The top of a small white indoor device has to close the case, carry a touch key and come off for service. Heights z count from the case's middle; x is across, y to the rear.

- Shell: rim at z = 11.8, 37 x 35 mm outside, wall 1.5, inside corners R5.45. Its drafted sides and R8.9 edges continue into this part, up to 15.5.
- Drive frame: a barb on each side at y = 2.8, 1.2 wide, from z = 4.6 to 6.5. It stands 0.5 proud of x = ±14.65, with a 35° underside and a top that slopes from z = 6.5 down to 5.15 at the tip.
- Board: top at z = 9.2, with edge notches 4.8 wide that reach in to x = ±14.35 beside the barbs.
- USB-C socket: at the rear, centred at z = 10.78, needs an opening of 9.2 x 3.4. The shell forms the lower half, and leaves a gap 11.56 wide above.
- Touch foam: 6 across, 6.5 high when free, on the board at (0, 1.8). Hold it upright and squeezed to 4.8.
- 100,000 a year, closed by hand without screws.

The case must close without screws and open again, so the cover snaps on. It is injection moulded in ABS, which matches the shell and stands the bending.

A lip 1.2 mm thick and 1.2 deep, with 0.08 clearance, centres it in the rim. Two loops, 1 mm thick at the tip and 1.15 at the seam, reach down through the board's notches and catch the barbs. They bend freely over 7.2 mm below the seam, so passing a 0.5 mm barb strains them by about 1.5 x 1.15 x 0.5 / 7.2² = 1.7%. The lip is cut away round each loop to let it flex. The barbs' sloped undersides let the loops ride off again when the cover is prised up.

The ceiling at z = 14 leaves 4.8 mm above the board, as the foam needs, and 1.5 mm of plastic under the finger. A cup of 6.4 bore holds the foam upright and ends 1.2 mm above the board. At the rear a tongue fills the shell's gap and forms the upper half of the port.

The part in FreeCAD (millimetres):

```python
"""Cover."""

import math
import FreeCAD as App
import Part
from FreeCAD import Vector

WIDTH, DEPTH, HEIGHT = 37, 35, 31  # the closed case
WALL, DRAFT = 1.5, 1
CORNER_R, CORNER_IN = 9, 7.7  # radius of the rounded edges, and how far their centres lie inside the flats
WITNESS = 0.1  # the rounded edges step in by this on the shell, at z = 7.65, so the cover's are R8.9
PANEL_RISE, PANEL_BAND = 0.15, 3.3
SEAM_Z = 11.8
ROOM_R = 5
CEILING_R = 2
LIP_T, LIP_H, LIP_GAP = 1.2, 1.2, 0.08
LOOP_X, LOOP_Y, LOOP_W, LOOP_T, LOOP_BAR, LOOP_SLOT = 14.65, 2.8, 3.6, 1, 1.6, 1  # the cover's two snap loops
CATCH_Z = 4.6
BARB_W = 1.2
BARB_H = 1.9
BARB_PLAY = 0.25
PORT_W, PORT_H, TONGUE_W = 9.2, 3.4, 11.4  # opening for the USB-C socket
TOP_Z = HEIGHT / 2 - PANEL_RISE
PARTING_Z = TOP_Z - CORNER_IN
FLOOR_Z, CEILING_Z = WALL - HEIGHT / 2, HEIGHT / 2 - WALL
FINE_DRAFT = 0.5
LEAD_IN = 0.3
BOARD_T = 0.8
BOARD_Z = 8.4
USB_H = 3.16
TOUCH_AT = (0, 1.8)
CUP_BORE, CUP_WALL, CUP_H = 6.4, 0.9, 3.6  # the cover's cup that holds the foam
BOARD_TOP = BOARD_Z + BOARD_T
PORT_Z = BOARD_TOP + USB_H / 2


def slope(degrees):
    return math.tan(math.radians(degrees))


def flat_x(z):
    """How far the drafted side flats stand from the middle at height z."""
    return WIDTH / 2 - (SEAM_Z - z) * slope(DRAFT)


def flat_y(z):
    return DEPTH / 2 - (SEAM_Z - z) * slope(DRAFT)


def rectangle(half_x, half_y, z, x=0, y=0):
    """A level rectangle around (x, y)."""
    corners = [(-1, -1), (1, -1), (1, 1), (-1, 1), (-1, -1)]
    return Part.makePolygon([Vector(x + i * half_x, y + j * half_y, z) for i, j in corners])


def rounded_rectangle(half_x, half_y, radius, z):
    """A level rectangle with rounded corners around the Z axis."""
    arcs = []
    for i, j, start in ((1, 1, 0), (-1, 1, 90), (-1, -1, 180), (1, -1, 270)):
        centre = Vector(i * (half_x - radius), j * (half_y - radius), z)
        points = [
            centre + Vector(radius * math.cos(math.radians(a)), radius * math.sin(math.radians(a)), 0)
            for a in (start, start + 45, start + 90)
        ]
        arcs.append(points)
    edges = []
    for n, points in enumerate(arcs):
        edges.append(Part.LineSegment(arcs[n - 1][2], points[0]).toShape())
        edges.append(Part.Arc(*points).toShape())
    return Part.Wire(edges)


def between_flats(low, high, inset=0):
    """The drafted block that the four side flats bound."""
    sections = [rectangle(flat_x(z) - inset, flat_y(z) - inset, z) for z in (low, high)]
    return Part.makeLoft(sections, True, True)


def skin(radius, low, high):
    """The body's outside from one height to another."""
    beyond = radius - CORNER_IN
    die = between_flats(-HEIGHT / 2 - beyond, TOP_Z + beyond, -beyond)
    die = die.makeFillet(radius, die.Edges)
    return die.common(between_flats(low, high))


def rim_outline(inset, z):
    """The shell's mouth, drawn in by inset, at height z."""
    radius = ROOM_R + (SEAM_Z - FLOOR_Z) * slope(DRAFT)
    return rounded_rectangle(WIDTH / 2 - WALL - inset, DEPTH / 2 - WALL - inset, radius - inset, z)


cover = skin(CORNER_R - WITNESS, SEAM_Z, TOP_Z)

panel_x, panel_y = flat_x(PARTING_Z) - PANEL_BAND, flat_y(PARTING_Z) - PANEL_BAND
panel_r = CORNER_IN - PANEL_BAND
panel_in = PANEL_RISE * slope(10)
panel = Part.makeLoft([
    rounded_rectangle(panel_x, panel_y, panel_r, TOP_Z),
    rounded_rectangle(panel_x - panel_in, panel_y - panel_in, panel_r - panel_in, TOP_Z + PANEL_RISE),
], True, True)

# Locating lip, and the tongue that closes the port
lip = Part.makeLoft([
    rim_outline(LIP_GAP + LIP_H * slope(DRAFT), SEAM_Z - LIP_H),
    rim_outline(LIP_GAP, SEAM_Z),
], True, True)
lip = lip.makeChamfer(LEAD_IN, [e for e in lip.Edges if abs(e.CenterOfMass.z - (SEAM_Z - LIP_H)) < 0.01])
tongue = between_flats(PORT_Z + LIP_GAP, SEAM_Z).common(
    Part.makeBox(TONGUE_W, 2 * WALL, HEIGHT, Vector(-TONGUE_W / 2, DEPTH / 2 - WALL - LIP_T / 2, -HEIGHT / 2))
)
cover = cover.fuse(panel).fuse(lip).fuse(tongue).removeSplitter()

hollow = Part.makeLoft([
    rim_outline(LIP_GAP + LIP_T - PORT_H * slope(DRAFT), SEAM_Z - PORT_H),
    rim_outline(LIP_GAP + LIP_T + (CEILING_Z - SEAM_Z) * slope(DRAFT), CEILING_Z),
], True, True)
hollow = hollow.makeFillet(CEILING_R, [e for e in hollow.Edges if abs(e.CenterOfMass.z - CEILING_Z) < 0.01])
cover = cover.cut(hollow)

port_r = PORT_H / 2
port_x = PORT_W / 2 - port_r
port = Part.Wire([
    Part.LineSegment(Vector(-port_x, 0, PORT_Z - port_r), Vector(port_x, 0, PORT_Z - port_r)).toShape(),
    Part.Arc(
        Vector(port_x, 0, PORT_Z - port_r), Vector(PORT_W / 2, 0, PORT_Z), Vector(port_x, 0, PORT_Z + port_r)
    ).toShape(),
    Part.LineSegment(Vector(port_x, 0, PORT_Z + port_r), Vector(-port_x, 0, PORT_Z + port_r)).toShape(),
    Part.Arc(
        Vector(-port_x, 0, PORT_Z + port_r), Vector(-PORT_W / 2, 0, PORT_Z), Vector(-port_x, 0, PORT_Z - port_r)
    ).toShape(),
])
cover = cover.cut(Part.Face(port).extrude(Vector(0, DEPTH, 0)))

# Two snap loops, freed from the lip, that reach past the board to the drive frame
gap_w = LOOP_W + 2 * LOOP_SLOT
cover = cover.cut(Part.makeBox(WIDTH, gap_w, 2 * LIP_H, Vector(-WIDTH / 2, LOOP_Y - gap_w / 2, SEAM_Z - 2 * LIP_H)))
loop_z = CATCH_Z - LOOP_BAR
loop_out = (CEILING_Z - loop_z) * slope(FINE_DRAFT)
window_w = BARB_W + 2 * BARB_PLAY
window = Part.makeBox(WIDTH, window_w, BARB_H + BARB_PLAY, Vector(-WIDTH / 2, LOOP_Y - window_w / 2, CATCH_Z))
for side in (-1, 1):
    x = side * (LOOP_X + LOOP_T / 2)
    loop = Part.makeLoft([
        rectangle(LOOP_T / 2, LOOP_W / 2, loop_z, x, LOOP_Y),
        rectangle(LOOP_T / 2 + loop_out, LOOP_W / 2 + loop_out, CEILING_Z, x, LOOP_Y),
    ], True, True)
    loop = loop.makeChamfer(LEAD_IN, [
        e for e in loop.Edges
        if abs(e.CenterOfMass.z - loop_z) < 0.01 and abs(e.CenterOfMass.y - LOOP_Y) < 0.01
    ])
    cover = cover.fuse(loop.cut(window))

# A cup that holds the touch pad upright and away from the board's parts
cup_at = Vector(*TOUCH_AT, CEILING_Z - CUP_H)
cup_in = CUP_H * slope(FINE_DRAFT)
cup = Part.makeCone(CUP_BORE / 2 + CUP_WALL - cup_in, CUP_BORE / 2 + CUP_WALL, CUP_H, cup_at)
cup = cup.cut(Part.makeCone(CUP_BORE / 2 + cup_in, CUP_BORE / 2, CUP_H, cup_at))
cup = cup.cut(Part.makeCone(CUP_BORE / 2 + LEAD_IN, CUP_BORE / 2, LEAD_IN, cup_at))
cover = cover.fuse(cup).removeSplitter()

result = cover
Part.show(result)
```
